The opening of a small benchtop centrifuge needs a cover that lifts off with one gloved hand, lets the user see the rotor, and works a safety switch whichever way round it is put on. Taking the flat rim as height 0, the opening is 91 mm wide and 7 mm deep, its upper edge is rounded by 3 mm, and the rim is flat out to 61 mm radius; tube caps reach height 0 at 32 mm radius, and the switch's 3 mm plunger, centred 5.65 mm down, stands in to 43.8 mm radius and must be pushed back at least 0.5 mm with 0.8 N. It is wiped with 70% ethanol, and 10,000 are needed a year.

Seeing the rotor calls for a clear plastic, and polycarbonate is tough enough for a part that gets dropped. It is injection moulded with a 2 mm top.

A skirt 7.5 mm deep centres the lid with about 0.4 mm of play a side. Because the skirt is round and unbroken, it meets the plunger at any angle. Its foot is bevelled by 1.3 mm over 1.5 mm, so it pushes the plunger aside instead of landing on it. The plunger moves 1.3 mm, and still 0.9 mm with the lid shifted fully away, against the 0.5 mm needed.

The flange, 113 mm wide, rests on the flat of the rim. The top is domed and leaves more than 4 mm over the tube caps. A tab 12 mm wide reaches 8 mm past the flange, with its underside raised by up to 3 mm for a fingertip.

By itself, the lid can be lifted off while the rotor turns. The switch can only stop the drive, and the rotor then runs down from 4000 rpm, at which the tube caps pass at 13 m/s at 32 mm radius, within reach of a hand. So the housing's designer is asked for two locking bolts, opposite each other, that reach over the flange to 53 mm radius, 5.3 mm above the rim. There they pass over the tab, which is 4.8 mm high, so the lid may still lie any way round. It can then rise 2.8 mm at the bolts and, tilted, 5 mm at the skirt, which is 7.5 mm deep and so stays in the opening. When open, the bolts must stand back beyond 65 mm radius, clear of the tab; if the tab faces one, the lid is turned a little to make room for the fingertip. The drive may start only with both shut, and they may open only once the rotor stands still, so they must stay shut through a power cut too. Until the housing has them, the centrifuge must not be run.

CAD program (FreeCAD, mm):

```python
"""Lid."""

import math

import FreeCAD as App
import Part
from FreeCAD import Vector

DRAFT = 1
THROAT = 45.5
LID_R, LID_T, LID_RISE, LID_SKIRT, LID_PLAY = 56.5, 2.5, 5, 7.5, 0.3
LID_CAM = (1.3, 1.5)  # leads the skirt in and works the lid switch
LID_KNEE, LID_CROWN = 39.5, 0.8  # the dome's shoulder and the rise within it, which clear the tubes' caps
TAB_W, TAB_REACH, TAB_RISE = 12, 8, 3  # passes under the housing's locking bolts, 5.3 above the rim


def lean(height, angle=DRAFT):
    return height * math.tan(math.radians(angle))


def corner(before, at, after, radius):
    """Three points of the arc that rounds a corner between two straight lines."""
    a, b = (before - at).normalize(), (after - at).normalize()
    half = a.getAngle(b) / 2
    reach = radius / math.tan(half)
    middle = (a + b).normalize()
    return at + a * reach, at + middle * (radius / math.sin(half) - radius), at + b * reach


def dome(top, knee, foot, radius):
    """The arc that leaves the top level, and the arc that rounds the knee into the line to the foot."""
    drop = top.z - knee.z
    sweep = (knee.x**2 + drop**2) / (2 * drop)
    centre = top - Vector(0, 0, sweep)
    slope = (foot - knee).normalize()
    out = Vector(-slope.z, 0, slope.x)
    start = knee - out * radius - centre
    along = start.dot(slope)
    shift = -along - math.sqrt(along**2 - start.dot(start) + (sweep - radius) ** 2)
    hub = centre + start + slope * shift
    up = (hub - centre).normalize()
    join = centre + up * sweep
    crown = (top, centre + (up + Vector(0, 0, 1)).normalize() * sweep, join)
    shoulder = (join, hub + (up + out).normalize() * radius, hub + out * radius)
    return crown, shoulder


def outline(*stops):
    """A closed wire through points and arcs (tuples of three points), with straight lines between them."""
    stops = [stop if isinstance(stop, tuple) else (stop,) for stop in stops]
    edges = []
    last = stops[-1][-1]
    for stop in stops:
        if last.distanceToPoint(stop[0]) > 1e-6:
            edges.append(Part.LineSegment(last, stop[0]).toShape())
        if len(stop) == 3:
            edges.append(Part.Arc(*stop).toShape())
        last = stop[-1]
    return Part.Wire(edges)


TAB_LINE = [(LID_R - 3, 0), (LID_R - 0.5, 0), (LID_R + 4, TAB_RISE), (LID_R + TAB_REACH, TAB_RISE - 0.7)]  # the finger tab's underside

plug = THROAT - LID_PLAY
waist = plug - lean(LID_SKIRT - LID_CAM[1])

(root, _), _, (knee, high), (tip, low) = TAB_LINE
underside = [Vector(-TAB_W / 2, y, z) for y, z in TAB_LINE]
lip = Vector(-TAB_W / 2, tip, low + 2)
bend = Vector(-TAB_W / 2, knee - 0.8, high + 2)
heel = Vector(-TAB_W / 2, root, 1)
hook = Part.Face(outline(*underside, lip, corner(lip, bend, heel, 4), heel)).extrude(Vector(TAB_W, 0, 0))


def tab_plan(z):
    inset = lean(z)
    x, front, back = TAB_W / 2 - inset, tip - inset, tip - 30 + inset
    ring = [Vector(-x, back, z), Vector(x, back, z), Vector(x, front, z), Vector(-x, front, z)]
    return outline(*[corner(ring[i - 1], ring[i], ring[(i + 1) % 4], 4 - inset) for i in range(4)])


tab = hook.common(Part.makeLoft([tab_plan(0), tab_plan(10)], True, True))

inner, under, over = plug - LID_T + 0.5, LID_RISE + 0.5, LID_RISE + LID_T
knees = [Vector(LID_KNEE - 0.5, 0, under - LID_CROWN), Vector(LID_KNEE, 0, over - LID_CROWN)]
shoulder_foot = Vector(plug, 0, LID_T)
rim_top, rim_bottom = Vector(LID_R - 0.05, 0, LID_T), Vector(LID_R, 0, 0)
plug_top = Vector(plug, 0, 0)
cam_top = Vector(waist, 0, LID_CAM[1] - LID_SKIRT)
cam_bottom = Vector(waist - LID_CAM[0], 0, -LID_SKIRT)
skirt_bottom = Vector(inner + lean(LID_SKIRT), 0, -LID_SKIRT)
skirt_top = Vector(inner, 0, 0.7)

outer_crown, outer_shoulder = dome(Vector(0, 0, over), knees[1], shoulder_foot, 14)
inner_crown, inner_shoulder = dome(Vector(0, 0, under), knees[0], skirt_top, 14)
section = outline(
    outer_crown,
    outer_shoulder,
    shoulder_foot,
    corner(shoulder_foot, rim_top, rim_bottom, 1.2),
    rim_bottom,
    plug_top,
    corner(plug_top, cam_top, cam_bottom, 0.7),
    cam_bottom,
    skirt_bottom,
    corner(skirt_bottom, skirt_top, knees[0], 0.7),
    inner_shoulder[::-1],
    inner_crown[::-1],
)
lid = Part.Face(section).revolve(Vector(0, 0, 0), Vector(0, 0, 1), 360)

result = lid.fuse(tab).removeSplitter()
Part.show(result)
```
